Two of these face each other in one bore and turn a pinion between them; the second is the first turned by 180°. Each is pushed by air from either side. Distances along the bore are from the pinion's axis.

- Bore: 42 mm; ends at 52.5 mm. Holes in its wall lie within 16 mm, and no seal may cross them.
- Pinion: 12 teeth, module 1.5, 20°, shifted +0.3, tips 21.3 mm, 24 mm long.
- Stroke: 14.1 mm for 90°, plus 0.8 mm at each end.
- End caps: lugs reach in to 50.1 mm at the bore's wall; the middle is free to 58.3 mm.
- Air: up to 8 bar, so 1.1 kN at the teeth, reversing every stroke.
- It needs an air seal, and plastic guides on the head and behind the teeth.
- 20,000 a year; price matters more than endless life at 8 bar.

Head and rack are die-cast in one piece of A380, because at 20,000 a year a separate rack would cost a part, a joint and an alignment each time.

The stroke is three tooth pitches, so five teeth keep the pinion in mesh. They are 24 mm wide with 0.9 mm root fillets. Behind them the arm is up to 9 mm thick, and its round back follows the bore. A three-ribbed gusset joins it to the head, with pockets between the ribs to avoid thick metal. Bending reverses with every stroke, so life at 8 bar is to be tested.

The head is turned to 41.4 mm, with grooves for a 2.65 mm O-ring and a guide band. It is 14.5 mm long and clears the caps' lugs by 0.7 mm at full overtravel. A hollow hub gives the lathe its grip, and a flat in its bore shows which way the rack points.

At the arm's tip, a flat with two drilled holes takes the guide pad.

CAD program (build123d, mm):

```python
"""Piston."""

import math
from build123d import *

EDGE = 0.3  # broken edges
BORE = 42
MODULE, TEETH, SHIFT, PRESSURE = 1.5, 12, 0.3, 20
ADDENDUM, TIP_ROOM = 0.8 * MODULE, 0.2 * MODULE  # short pinion teeth leave the rack shallow gaps with round roots
RACK_PLAY = 0.15
PITCH_R = MODULE * TEETH / 2
TIP_R = PITCH_R + MODULE * SHIFT + ADDENDUM
ROOT_FILLET, RACK_FILLET = 0.38 * MODULE, 0.6 * MODULE
RACK_PITCH = math.pi * MODULE
RACK_LINE = PITCH_R + MODULE * SHIFT
RACK_TIP, RACK_ROOT = RACK_LINE - MODULE, TIP_R + TIP_ROOM
RACK_HALF = RACK_PITCH / 4 - RACK_PLAY / 2  # of a tooth, on the rack's line
RACK_TEETH, RACK_W = 5, 24
SWING = 90
TRAVEL = math.radians(PITCH_R)  # of a piston, for one degree of the shaft
STROKE = SWING * TRAVEL
RING_ROOM = 0.2
BAND_W, BAND_WALL = 4, 1.5
FACE_SHUT = 20  # inner face from the shaft's axis, valve shut; leaves room for 5 degrees of overtravel
FACE_OPEN = FACE_SHUT + STROKE
HEAD_D, HEAD_L, WEB_T = BORE - 0.6, 14.5, 3.5
CAST_RIM = HEAD_D / 2 + 0.6  # radius of the head as cast
HEAD_LEAD, HEAD_LEAD_ANGLE = 1.5, 15
PISTON_SEAL_Y = 3
PISTON_GROOVE = 3.5
PISTON_GLAND = 2.3
BAND_Y = 8.5
HOLLOW_D, HUB_D, HUB_BORE, HUB_END = 32, 15, 10, 22.5  # the hub is also the lathe's grip
HUB_FLAT = 4  # in the hub's bore, opposite the rack; a gripper's peg clocks the piston by it
ARM_L = FACE_OPEN + RACK_PITCH / 2 + RACK_HALF + (RACK_ROOT - RACK_LINE) * math.tan(math.radians(PRESSURE))
ARM_R = 20.1  # the arm is solid behind its teeth, and its back follows the bore: 50 MPa of bending at 8 bar
GUSSET, GUSSET_R = 3.6, 2.2  # three ribs run at 45 degrees from the last tooth to so far past the axis, just clear of the pinion
CORE_W, CORE_PITCH, CORE_L, CORE_FLOOR = 6, 11.2, 8, 14  # the two pockets between those ribs
FLUTES, FLUTE_W, FLUTE_PITCH, FLUTE_Y, FLUTE_L, FLUTE_FLOOR = 2, 2.6, 7, 13, 14, 17  # keep the thickest place in the back sound
SEAT_X, RAMP_ANGLE, RAMP_R = 18.6, 30, 3  # flat for the pad, and the ramp from it up to the back
PAD_Y = 29
PAD_L = 14
PEG_D = 3
PEG_PITCH = 7
PEG_DRILL = 3
DRAFT, CORE_DRAFT, PIN_DRAFT, CAST_R = 1.5, 3, 5, 1


def slope(degrees):
    return math.tan(math.radians(degrees))


def corners(shape, *points):
    """The corners of a sketch that lie at these points."""
    return [shape.vertices().sort_by_distance((*p, 0))[0] for p in points]


def groove(root_d, outer_d, start, width):
    """A turned groove, in the current half section (radius, length)."""
    with Locations((root_d / 2, start)):
        Rectangle((outer_d - root_d) / 2 + 1, width, align=Align.MIN, mode=Mode.SUBTRACT)


def inner_face(x):
    """The piston's inner face falls away from the die's parting, at the rack's root, by its draft."""
    return abs(x - RACK_ROOT) * slope(DRAFT)


def piston_front():
    """All that lies before the piston's inner face, seen along the shaft."""
    with BuildSketch() as front:
        Polygon((-BORE, -BORE), (BORE, -BORE), *[(x, inner_face(x)) for x in (BORE, RACK_ROOT, -BORE)], align=None)
    return front.sketch


def rack_arm():
    """A toothed bar with a round back, stepped down at its tip for the pad, and a gusset at its root."""
    flank, teeth = slope(PRESSURE), []
    for k in range(RACK_TEETH):
        y = (k - 0.5) * RACK_PITCH - FACE_OPEN
        teeth += [(x, y + side * (RACK_HALF + (x - RACK_LINE) * flank)) for x, side in ((RACK_ROOT, -1), (RACK_TIP, -1), (RACK_TIP, 1), (RACK_ROOT, 1))]
    # The last flank runs on until it meets the gusset
    run = -(GUSSET + sum(teeth[-1])) / (1 + flank)
    teeth[-1] = (RACK_ROOT + run, teeth[-1][1] + run * flank)
    tip = (SEAT_X, -ARM_L + (SEAT_X - RACK_ROOT) * slope(CORE_DRAFT))
    ramp_foot = (SEAT_X, PAD_L / 2 + CAST_R - PAD_Y)
    ramp_top = (CAST_RIM, ramp_foot[1] + (CAST_RIM - SEAT_X) / slope(RAMP_ANGLE))
    edge = [(x, RACK_W / 2 - abs(x - RACK_ROOT) * slope(CORE_DRAFT)) for x in (-CAST_RIM, RACK_ROOT, CAST_RIM)]
    toe = -GUSSET - WEB_T / 2 - EDGE
    foot = inner_face(toe)
    with BuildPart() as arm:
        with BuildSketch() as side:
            Polygon(tip, ramp_foot, ramp_top, (CAST_RIM, WEB_T / 2), (-GUSSET - WEB_T / 2, WEB_T / 2), *teeth[::-1], align=None)
            fillet(corners(side, teeth[-1]), GUSSET_R)
            fillet(corners(side, *[p for p in teeth[1:-1] if p[0] == RACK_ROOT]), RACK_FILLET)
            fillet(corners(side, *[p for p in teeth if p[0] == RACK_TIP]), ROOT_FILLET / 2)
            fillet(corners(side, ramp_foot), RAMP_R)
        extrude(amount=RACK_W, both=True)
        with BuildSketch(Plane.XZ) as section:
            Polygon(*[(x, -z) for x, z in edge], *edge[::-1], align=None)
            Circle(ARM_R, mode=Mode.INTERSECT)
            fillet(section.vertices().filter_by_position(Axis.X, RACK_ROOT + 1, ARM_R - 1), CAST_R)
        extrude(amount=ARM_L + 1, both=True, mode=Mode.INTERSECT)
        # The root is blended on to a foot that lies within the head
        with BuildSketch(Plane.XZ.offset(-foot)):
            Circle(CAST_RIM - 0.1)
            with Locations((toe, 0)):
                Rectangle(BORE, 2 * BORE, align=(Align.MIN, Align.CENTER), mode=Mode.INTERSECT)
        extrude(amount=foot - WEB_T / 2)
        fillet(arm.faces().filter_by(Plane.XZ).sort_by(Axis.Y)[-2].inner_wires()[0].edges(), CAST_R)
    return arm.part


PISTON_GROOVES = {
    "seal": (BORE - 2 * PISTON_GLAND, HEAD_D, PISTON_SEAL_Y, PISTON_GROOVE),
    "guide band": (BORE - 2 * BAND_WALL, HEAD_D, BAND_Y, BAND_W + RING_ROOM)}
NOSE_R = HEAD_D / 2 - HEAD_LEAD * slope(HEAD_LEAD_ANGLE)  # where the head's lead-in starts
SEAT = Plane((SEAT_X, 0, 0), x_dir=(0, -1, 0), z_dir=(1, 0, 0))


def gusset_cores():
    """The two pockets that the die leaves between the gusset's ribs."""
    deep = CORE_FLOOR + GUSSET + 1
    grow = 2 * deep * slope(DRAFT)
    with BuildPart() as cores:
        with BuildSketch(Plane((CORE_FLOOR - deep, 0, 0), x_dir=(0, -1, 0), z_dir=(1, 0, 0))):
            with GridLocations(0, CORE_PITCH, 1, 2):
                RectangleRounded(CORE_L + grow, CORE_W + grow, 2.5 * CAST_R, align=(Align.MIN, Align.CENTER))
        extrude(amount=deep, taper=DRAFT)
        fillet(cores.edges().group_by(Axis.X)[-1], 1.5 * CAST_R)
    return cores.part


def back_flutes():
    with BuildPart() as flutes:
        with BuildSketch(SEAT.offset(ARM_R - SEAT_X)):
            with Locations((FLUTE_Y, 0)):
                with GridLocations(0, FLUTE_PITCH, 1, FLUTES):
                    SlotOverall(FLUTE_L, FLUTE_W)
        extrude(amount=FLUTE_FLOOR - ARM_R, taper=PIN_DRAFT)
        fillet(flutes.edges().group_by(Axis.X)[0], 0.8 * CAST_R)
    return flutes.part


def hub_core():
    with BuildPart() as core:
        with BuildSketch(Plane.XZ.offset(-HUB_END)) as mouth:
            Circle(HUB_BORE / 2)
            with Locations((-HUB_FLAT, 0)):
                Rectangle(HUB_BORE, HUB_BORE, align=(Align.MAX, Align.CENTER), mode=Mode.SUBTRACT)
            fillet(mouth.vertices().group_by(Axis.X)[0], 3 * CAST_R)
        extrude(amount=HUB_END - WEB_T, taper=CORE_DRAFT)
        fillet(core.edges().group_by(Axis.Y)[0], 1.5 * CAST_R)
    return core.part


def piston_blank():
    """Before the head is turned. The axis is y, the inner face y = 0; the rack lies at +x and reaches towards -y."""
    hollow = [(HOLLOW_D / 2 - (HEAD_L - WEB_T) * slope(CORE_DRAFT), WEB_T), (HUB_D / 2 + (HUB_END - WEB_T) * slope(DRAFT), WEB_T)]
    with BuildPart() as blank:
        with BuildSketch() as head:
            Polygon((0, 0), (CAST_RIM, 0), (CAST_RIM, HEAD_L), (HOLLOW_D / 2, HEAD_L), *hollow, (HUB_D / 2, HUB_END), (0, HUB_END), align=None)
            fillet(corners(head, *hollow), 1.5 * CAST_R)
        revolve(axis=Axis.Y)
        extrude(piston_front(), BORE, both=True, mode=Mode.SUBTRACT)
        add(rack_arm())
        add([hub_core(), gusset_cores(), back_flutes()], mode=Mode.SUBTRACT)
    return blank.part


with BuildPart() as piston:
    add(piston_blank())
    # Lead-in, lands and grooves
    with BuildSketch():
        Polygon((0, -BORE), (NOSE_R, -BORE), (NOSE_R, 0), (HEAD_D / 2, HEAD_LEAD), (HEAD_D / 2, HEAD_L - EDGE),
                (HEAD_D / 2 - 2 * EDGE, HEAD_L + EDGE), (HUB_D, BORE), (0, BORE), align=None)
        for sizes in PISTON_GROOVES.values():
            groove(*sizes)
    revolve(axis=Axis.Y, mode=Mode.INTERSECT)
    with Locations(SEAT * Pos(X=PAD_Y)):
        with GridLocations(0, PEG_PITCH, 1, 2):
            CounterSinkHole(PEG_D / 2, PEG_D / 2 + EDGE, PEG_DRILL, 90)

result = piston.part
```
